Four liquid vessels in a blood analyzer each need a closure on top. The vessel's flat rim is 62 mm across and has a face seal, 43 mm outside with a 1.5 mm cord, that stands 0.3 mm proud; four M3 screws pass down through it at ±19.1 mm in both directions from the centre. An M8 level switch hangs through the centre, its shoulder underneath, held from above by a nut 13 mm across flats, and two hoses with soft sleeves for nipples of about 4.5 mm, held by spring clips, must connect from above. Inside are diluent, lysing reagent or blood waste, at up to 0.7 bar, and at times under vacuum. The yearly need is 4,000.

At 4,000 a year, with two hose connections to form, this is a moulding. PVC suits the salt solutions. The lid is a flat disc, 62 mm across like the rim and 3 mm thick.

Pressure on the 43 mm seal circle pushes with 0.07 x 1,452 = 102 N, or 25 N a screw. Taken as a plate supported on the 27 mm screw radius, the disc sees 1.24 x 0.07 x 27² / 3² = 7 MPa, and about twice that at the 8.2 mm hole for the switch. Vacuum presses the lid on the rim just outside the seal, at a radius of 22 mm; even a full 0.1 MPa gives 1.24 x 0.1 x 22² / 3² = 6.7 MPa, no more than the pressure does.

Both nipples are part of the disc, so no joint can leak. They stand 13 mm from the centre, to make room for a tool on the switch's nut: a 13 mm socket is about 18 mm outside and reaches 9 mm from the centre, and the nipples begin at 10.6 mm, which leaves it 1.6 mm. At 11 mm from the centre they would clear the nut's corner by 1.1 mm, but they would begin at 8.6 mm and foul the socket by 0.4 mm. Outside they taper from 4.8 to 4.2 mm over 10 mm, which releases them from the mould and leads the sleeve on; the taper doesn't hold the sleeve, so each needs its spring clip. The bore narrows upward from 2.3 to 2.0 mm, so its core pin draws out from below.

The part in build123d (millimetres):

```python
"""Reservoir lid."""

import math
from functools import cache
from build123d import *

RIGHT = (1, 0, 0)
BACK = (0, 1, 0)
UP = (0, 0, 1)
DOWN = (0, 0, -1)
CUT = Mode.SUBTRACT
M3_CLEAR = 3.4
TANK = (44, 90)
CHAMBER = (24, 55)  # a smaller vessel, whose lid the same functions make; it is not built here


def at(point=(0, 0, 0), z=UP, x=None):
    """A place: its origin, where its z axis points and where its x axis points."""
    return Location(Plane(origin=point, z_dir=z, x_dir=x or (BACK if abs(Vector(z).X) > 0.9 else RIGHT)))


def outline(plane, corners):
    """A sketch through corners (u, v), or (u, v, radius) where they are round."""
    with BuildSketch(plane) as sketch:
        area = sum(a[0] * b[1] - b[0] * a[1] for a, b in zip(corners, [*corners[1:], corners[0]]))
        Polygon(*[c[:2] for c in (corners if area > 0 else corners[::-1])], align=None)
        for u, v, radius in (c for c in corners if len(c) > 2 and c[2]):
            fillet(sketch.vertices().sort_by_distance((u, v, 0))[0], radius)
    return sketch.sketch


def turned(profile, mode=Mode.ADD):
    """Revolves (radius, z) corners about Z."""
    revolve(outline(Plane.XZ, profile), Axis.Z, mode=mode)


def holes(d, points, face, depth):
    """Holes from points on a face that looks that way."""
    with Locations(*[at(p, face) for p in points]):
        Cylinder(d / 2, depth, align=(Align.CENTER, Align.CENTER, Align.MAX), mode=CUT)


def pegs(d, points, way, length, tip=None, mode=Mode.ADD):
    """Round pegs that stand on points; with tip they taper to that diameter."""
    with Locations(*[at(p, way) for p in points]):
        if tip:
            Cone(d / 2, tip / 2, length, align=(Align.CENTER, Align.CENTER, Align.MIN), mode=mode)
        else:
            Cylinder(d / 2, length, align=(Align.CENTER, Align.CENTER, Align.MIN), mode=mode)


def on_z(z, points):
    return [(x, y, z) for x, y in points]


def grid(us, vs):
    return [(u, v) for u in us for v in vs]


def about(centre, reach):
    return (centre - reach, centre + reach)


NIPPLE_D, NIPPLE_TIP, NIPPLE_BORE, NIPPLE_L = 4.8, 4.2, 2.3, 10
RIM_T = 3
RIM_W = 9


def rim_screws(size):
    """Four hold a reservoir's seal shut under 0.7 bar; two do for a chamber, which breathes through its overflow."""
    r = size[0] / 2 + 5
    return grid(*[about(0, r / math.sqrt(2))] * 2) if size == TANK else grid(about(0, r), [0])


def lid_ports(size):
    """Two inlets; a chamber's third port is its overflow."""
    reach = 13 if size == TANK else size[0] / 4  # a reservoir's clear the socket for the float switch's nut
    return grid([0], about(0, reach)) + [(-reach, 0)] * (size == CHAMBER)


def lid_form(size):
    r = size[0] / 2 + RIM_W
    with BuildPart() as form:
        turned([(0, 0), (r, 0), (r, RIM_T), (0, RIM_T)])
        pegs(NIPPLE_D, on_z(RIM_T, lid_ports(size)), UP, NIPPLE_L, tip=NIPPLE_TIP)
    return form.part


def vessel_lid(size, middle):
    with BuildPart() as lid:
        add(lid_form(size))
        pegs(NIPPLE_BORE, on_z(0, lid_ports(size)), UP, RIM_T + NIPPLE_L, tip=NIPPLE_BORE - 0.3, mode=CUT)
        holes(middle, [(0, 0, 0)], DOWN, RIM_T)
        holes(M3_CLEAR, on_z(0, rim_screws(size)), DOWN, RIM_T)
    return lid.part


@cache
def make_reservoir_lid():
    return vessel_lid(TANK, 8.2)  # takes the float switch


result = make_reservoir_lid()
```
